Design the inner part of a robot finger's first bone. Two side plates, already designed, complete it. The knuckle pin is the x axis, z runs to the fingertip, -y is the palm's side; mm.

- Knuckle: 3 mm pin, two bushes 3 x 4.5 x 3. The fork leaves x = -2.9 to 6.3 free, but round the pin a land on each side, 6.5 across and 0.25 high, narrows this to x = -2.65 to 6.05.
- Two 0.9 mm tendons pull at x = 4.4, radius 7.2, up to 333 N. Each ends in its own eye on a shared 3 x 8 steel pin.
- Side plates: sockets 4.5 wide and 1 deep, floors at x = ±6.3, at y = 0, z = 12.5 and 28.5; one 2 mm screw in each.
- Two cords pass at x = -4.4, from radius 7.2 at z = 0 to radius 6 at z = 38, and cross between.
- The next joint's hub, at z = 38, has a radius of 6.6.
- The palm's side touches what is held.
- 80 a year.

Everything hangs on a web 5 mm thick in the middle, which leaves a lane free on each side. The hub at its foot spans x = -2.5 to 5.9, with a bush in each end and the tendons' groove between rims of radius 7.8. The tendons leave that groove for a slotted boss, 40° toward the back, where two cheeks hold their pin.

The plates sit on posts 4.4 mm thick, which fit the sockets, so the 2 mm screws only clamp. The crossed cords pass these posts closely. At the upper one they run 2.70 mm from its middle, and a plain post and half a cord would take 2.65. The 0.05 mm left is finer than sintering holds: a post only 0.1 mm too thick would touch. So the upper post has a waist 3.8 mm thick from the web to x = -5.3, which gives the cords 0.35 mm and keeps a wall of 1.1 mm round the screw's hole; its end stays 4.4 mm thick for the socket. The lower post's middle is 2.86 mm from the cords, which leaves them 0.21 mm, so it stays plain.

On the palm's side a flat face, 12.2 mm wide and 12 long, fills the gap between the plates and gives the grip. The web ends short of the next hub.

Sintered PA12 forms groove, boss and cord ways together. Only the bush seats and the tendon pin's hole are reamed.

The model, in OpenSCAD:

```openscad
// Finger base core.

$fn = 96;
eps = 0.01;

PLAY = 0.2;  // between printed faces that sit together
TIGHT = 0.04;  // finished seats of pins and bearings are this much under what is pressed into them; they are printed with stock, and reamed
RUN_OUT = 0.5;
LEAD_IN = 0.3;
PILOT = 1.6;  // for thread-forming screws
PIN_D = 3;
FINGER_BUSH = [3, 4.5, 3];
CORD_D = 0.9;  // tendons and coupling cords: pre-stretched polyethylene braid, 1300 N
GROOVE_W = 1.4;  // a drum's groove, and its rim over the middle of the cord
LIP = 0.6;
ANCHOR_BOSS_R = 3.3;  // each tendon ends in an eye of its own on a shared pin: the two cheeks that bear it, and the width and radius of the room between them
ANCHOR_SLOT = 2.4;
ANCHOR_ROOM = 2.6;
ANCHOR_SPAN = 30;  // degrees from that pin to where a tendon lies in its groove, at least
KNUCKLE_ANCHOR = [40, 9.6, -2.4, 1.5];  // angle, reach, slot, end
FORK_HALF = 6.3;
HUB_OUT = 5.9;
HUB_IN = 2.5;
LANE = 4.4;
BIG_R = 7.2;
BASE_POSTS = [[0, 12.5], [0, 28.5]];
POST_D = 4.4;
WAIST_D = 3.8;  // the upper post is thinner where the crossed cords pass, from the web as far as the plate's socket
WAIST_END = 5.3;
BASE_WEB = [[-4.5, 5], [-6, 14], [-6, 26], [-3, 30.8], [5, 30.8], [6, 5]];  // y, z
GRIP_Z = [14, 26];  // the base link's gripping face
GRIP_Y = [-6, -4.4];

// Stands children on the YZ plane at x, with their z along X.
module on_yz(x = 0) {
    translate([x, 0, 0]) rotate([90, 0, 90]) children();
}

// A bore with a lead-in at its mouth.
module seat(d, depth) {
    translate([0, 0, -eps]) {
        cylinder(d = d, h = depth + eps);
        cylinder(r1 = d / 2 + LEAD_IN + eps, r2 = d / 2, h = LEAD_IN + eps);
    }
}

// A reamed seat for a bush or a ball bearing, with a shoulder that touches the outer ring only.
module bearing_seat(size, relief) {
    seat(size[1] - TIGHT, size[2]);
    translate([0, 0, size[2] - RUN_OUT])
        cylinder(d = size[1] + PLAY, h = RUN_OUT);
    translate([0, 0, -eps])
        cylinder(d = max(size[1] - 1.6, size[0] + 2 * LEAD_IN), h = size[2] + relief + eps);
}

// A cord's groove round a drum.
module groove(r) {
    linear_extrude(GROOVE_W, center = true)
        difference() {
            circle(r + LIP + 0.2);
            circle(r - CORD_D / 2);
        }
}

// The boss for the tendons' pin.
module anchor_cheeks(r, anchor, start) {
    reach = anchor[1];
    end = anchor[3];
    half = ANCHOR_BOSS_R;
    rotate(-anchor[0]) translate([0, 0, start])
        linear_extrude(end - start) {
            translate([-half, r - half]) square([2 * half, reach - r + half]);
            translate([0, reach]) circle(half);
        }
}

// The slot and the pin's seat; from each side a way leads out of the groove into the slot.
module anchor_cuts(r, anchor, start) {
    reach = anchor[1];
    slot = anchor[2];
    end = anchor[3];
    half = ANCHOR_BOSS_R;
    leaves = max(ANCHOR_SPAN, acos(min(r / reach, 1)));
    along = [r * sin(leaves), r * cos(leaves) - reach];
    length = norm(along);

    rotate(-anchor[0]) {
        translate([0, 0, slot])
            linear_extrude(ANCHOR_SLOT, center = true)
                offset(r = half / 2) offset(delta = -half / 2)
                    translate([-1.5 * half, reach - ANCHOR_ROOM])
                        square([3 * half, ANCHOR_ROOM + half + PLAY]);

        for (side = [0, 1])
            mirror([side, 0, 0])
                translate([0, reach, 0])
                    rotate(atan2(along[1], along[0]))
                        translate([0, half + CORD_D / 2, 0])
                            rotate([90, 0, 0])
                                linear_extrude(half + CORD_D)
                                    polygon([
                                        [0, slot - ANCHOR_SLOT / 2],
                                        [length, -GROOVE_W / 2],
                                        [length, GROOVE_W / 2],
                                        [0, slot + ANCHOR_SLOT / 2]
                                    ]);

        translate([0, reach, end]) mirror([0, 0, 1])
            seat(PIN_D - TIGHT, end - start + eps);
    }
}

// A post along z, chamfered at its ends; a waist thins it in the crossed cords' lane.
module post(waist = false) {
    r = POST_D / 2;
    rotate_extrude()
        polygon([
            [0, -FORK_HALF],
            [r - LEAD_IN, -FORK_HALF],
            [r, -FORK_HALF + LEAD_IN],
            each waist ? [
                [r, -WAIST_END],
                [WAIST_D / 2, -WAIST_END],
                [WAIST_D / 2, 0],
                [r, 0]
            ] : [],
            [r, FORK_HALF - LEAD_IN],
            [r - LEAD_IN, FORK_HALF],
            [0, FORK_HALF]
        ]);
}

// The web with its gripping face and posts.
module frame() {
    difference() {
        union() {
            on_yz(-HUB_IN) linear_extrude(2 * HUB_IN) polygon(BASE_WEB);
            translate([-FORK_HALF + PLAY, GRIP_Y[0], GRIP_Z[0]])
                cube([2 * (FORK_HALF - PLAY), GRIP_Y[1] - GRIP_Y[0], GRIP_Z[1] - GRIP_Z[0]]);
            on_yz() {
                translate(BASE_POSTS[0]) post();
                translate(BASE_POSTS[1]) post(waist = true);
            }
        }
        on_yz()
            for (at = BASE_POSTS)
                translate(at)
                    cylinder(d = PILOT, h = 2 * (FORK_HALF + eps), center = true);
    }
}

// A drum for tendons.
module drum() {
    difference() {
        on_yz(-HUB_IN) cylinder(r = BIG_R + LIP, h = HUB_IN + HUB_OUT);
        on_yz(LANE) groove(BIG_R);
    }
}

difference() {
    union() {
        frame();
        drum();
        on_yz(LANE) anchor_cheeks(BIG_R, KNUCKLE_ANCHOR, -HUB_IN - LANE);
    }
    on_yz(LANE) anchor_cuts(BIG_R, KNUCKLE_ANCHOR, -HUB_IN - LANE);

    // a bush in each end
    on_yz(-HUB_IN) bearing_seat(FINGER_BUSH, HUB_IN + HUB_OUT);
    on_yz(HUB_OUT) mirror([0, 0, 1]) bearing_seat(FINGER_BUSH, 0);
}
```
